- Deck of a small quadcopter. A 650 g battery is strapped on top and pulls 5 g, so 32 N.
- Positions from the frame's centre, x right, y toward the tail:
  - four posts below, M3, at (±13, ±26.75), with the battery lying over the screws;
  - two camera guard plates below, M3, at (±13, −35) and (±13, −69.5); the same screws hold an action camera mount on top;
  - a battery plug from below at (0, 74), shell 15.6 × 8.2, its 27 × 8.2 flange against the underside, M2.5 screws at (±10.25, 74).
- Propellers leave 27.5 free on each side of the centre line.
- Used outdoors. Mass is critical.
- Yearly need: 500.

Since the battery's load is modest and mass matters, I make a thin ribbed deck. It is routed from 2.5 mm 7075-T6 sheet and anodised.

Between the fixings the underside is cut to a 0.8 skin, with 1.5 wide rails along the edges and 1 wide ribs round the vents. If the two rails alone took 32 N midway between posts 53.5 apart, they would see about 146 MPa with their outer edges chamfered, far below yield. The underside stays uncut at the screws and under the plug's flange. The heads of the plug screws are sunk 1 from above, which leaves 1.5 beneath them.

The post screws are countersunk, so the battery lies flat. The edges of the outline and the windows are chamfered 0.3, above and below. Chamfers above alone wouldn't spare the strap: it runs under the deck and pulls on the lower edges, which could cut it if they were sharp, so that the battery falls. The lower chamfer leaves the rails 1.2 wide at the bottom and the ribs 0.7.

The plug's opening is 16.0 × 8.6, 0.2 clear all round, with drilled corner reliefs because a router can't cut square corners. At its widest the deck is 35.4, almost 10 clear of each propeller.

CAD program (CadQuery, mm):

```python
"""Top plate."""

import math

import cadquery as cq

PLATE_T = 2.5
M2_5_CLEAR = 2.7
M3_CLEAR = 3.2
CORNER_R = 1.2
EDGE_BREAK = 0.3
RELIEF_D, RELIEF_IN = 1.7, 0.5  # drilled in the corners that take a square part
POST_X, POST_Y = 13, 26.75
MOUNT_Y, MOUNT_PITCH = -52.25, 34.5
SINK_D = 6.4
LOBE = [(3.6, 14.3, 2), (10, 21), (14.8, 21), (16.7, 18.3), (16.7, 12.3), (13.5, 8.2, 2)]  # about the camera mount's centre
LOBES = LOBE + [(x, -y, *r) for x, y, *r in reversed(LOBE)]
DECK_HALF, DECK_EAR = 14.9, 16.8
TOP_HALF = [(5, 80, 4), (9.7, 82, 4), (17.7, 78.5), (17.7, 73.5), (DECK_HALF, 66.5, 4), (DECK_HALF, 35, 2), (DECK_EAR, 32.5, 2), (DECK_EAR, 21.3, 2),
            (DECK_HALF, 19, 2), (DECK_HALF, -18.5, 2), (DECK_EAR, -21.3, 2), *[(x, MOUNT_Y + y, *r) for x, y, *r in LOBES[4:]]]
DECK_SLOT = [(2.4, 3), (2.4, -8.6), (8.1, -3), (8.1, 8.6)]
DECK_SLOT_Y = 9.9
DECK_HEXAGON = (5.3, 4.3, 8.7)  # half width, half flank, half length
MOUNT_WINDOW = [(7.5, 11.5, 2), (9.8, 7, 2)]  # under the camera mount
DECK_RAIL, DECK_BOSS_R, DECK_RIB, DECK_SKIN = 1.5, 3.7, 1, 0.8  # the deck is ribbed underneath, along its edges and round each window
DECK_RIBBED_Y = (68.3, -39.3)
PLUG_Y, PLUG_SCREW_PITCH = 74, 20.5
PLUG_L = 15.6
PLUG_W = 8.2
PLUG_PLAY, PLUG_SEAT_D, PLUG_SEAT_DEPTH = 0.2, 5.2, 1


def outline(corners, radius=CORNER_R):
    """A closed wire through the corners, each rounded by its own radius or the common one."""
    points = [cq.Vector(*c[:2]) for c in corners]
    wire = cq.Workplane("XY")
    for i, (corner, p) in enumerate(zip(corners, points)):
        r = corner[2] if corner[2:] else radius
        back = (points[i - 1] - p).normalized()
        ahead = (points[(i + 1) % len(points)] - p).normalized()
        half_angle = back.getAngle(ahead) / 2
        reach = r / math.tan(half_angle)
        start, end = p + back * reach, p + ahead * reach
        middle = p + (back + ahead).normalized() * (r / math.sin(half_angle) - r)
        wire = wire.lineTo(start.x, start.y) if i else wire.moveTo(start.x, start.y)
        wire = wire.threePointArc((middle.x, middle.y), (end.x, end.y))
    return wire.close()


def flipped(corners, sx=1, sy=1, dy=0):
    return [(sx * x, sy * y + dy, *r) for x, y, *r in corners]


def both_sides(half):
    return flipped(half, -1) + half[::-1]


def all_round(quarter):
    return both_sides(quarter + flipped(quarter, 1, -1)[::-1])


def four(x, y, dy=0):
    return [(sx * x, sy * y + dy) for sy in (-1, 1) for sx in (-1, 1)]


def two(x, y):
    return [(-x, y), (x, y)]


def hexagon(y, size):
    w, flank, tip = size
    return outline([(0, y + tip), (-w, y + flank), (-w, y - flank), (0, y - tip), (w, y - flank), (w, y + flank)])


POSTS = four(POST_X, POST_Y)
MOUNT_SCREWS = four(POST_X, MOUNT_PITCH / 2, MOUNT_Y)
PLUG_SCREWS = two(PLUG_SCREW_PITCH / 2, PLUG_Y)
PLUG_OPENING = (PLUG_L + 2 * PLUG_PLAY, PLUG_W + 2 * PLUG_PLAY)
PLUG_RELIEFS = four(PLUG_OPENING[0] / 2 - RELIEF_IN, PLUG_OPENING[1] / 2 - RELIEF_IN, PLUG_Y)


def deck_vents():
    rows = [(-1, 2 * POST_Y - DECK_SLOT_Y), (1, DECK_SLOT_Y), (1, -DECK_SLOT_Y)]
    return [hexagon(POST_Y, DECK_HEXAGON), *[outline(flipped(DECK_SLOT, sx, sy, y), 1.4) for sy, y in rows for sx in (-1, 1)]]


def top_windows():
    return [*deck_vents(), outline(flipped(all_round(MOUNT_WINDOW), dy=MOUNT_Y))]


def deck_recess(depth):
    """What lies between the edge rails and the bosses of the screws, and the ribs round the vents."""
    rail, boss, (tail, nose), r = DECK_HALF - DECK_RAIL, POST_X - DECK_BOSS_R, DECK_RIBBED_Y, DECK_BOSS_R - CORNER_R
    half = [(rail, tail), (rail, POST_Y + DECK_BOSS_R), (boss, POST_Y + DECK_BOSS_R, r), (boss, POST_Y - DECK_BOSS_R, r), (rail, POST_Y - DECK_BOSS_R),
            (rail, DECK_BOSS_R - POST_Y), (boss, DECK_BOSS_R - POST_Y, r), (boss, nose)]
    room = outline(both_sides(half)).extrude(depth)
    for vent in deck_vents():
        room = room.cut(vent.offset2D(DECK_RIB).extrude(depth))
    return room


plate = outline(both_sides(TOP_HALF)).extrude(PLATE_T)
for window in top_windows():
    plate = plate.cut(window.extrude(PLATE_T))
plate = plate.faces("<Z or >Z").edges().chamfer(EDGE_BREAK)  # the battery strap pulls on the lower edges
plate = plate.cut(deck_recess(PLATE_T - DECK_SKIN))

result = (
    plate.faces(">Z").workplane(origin=(0, 0, PLATE_T))
    .pushPoints([(0, PLUG_Y)]).rect(*PLUG_OPENING).cutThruAll()
    .pushPoints(PLUG_RELIEFS).hole(RELIEF_D)
    .pushPoints(MOUNT_SCREWS).hole(M3_CLEAR)
    .pushPoints(POSTS).cskHole(M3_CLEAR, SINK_D, 90)
    .pushPoints(PLUG_SCREWS).cboreHole(M2_5_CLEAR, PLUG_SEAT_D, PLUG_SEAT_DEPTH)
)
```
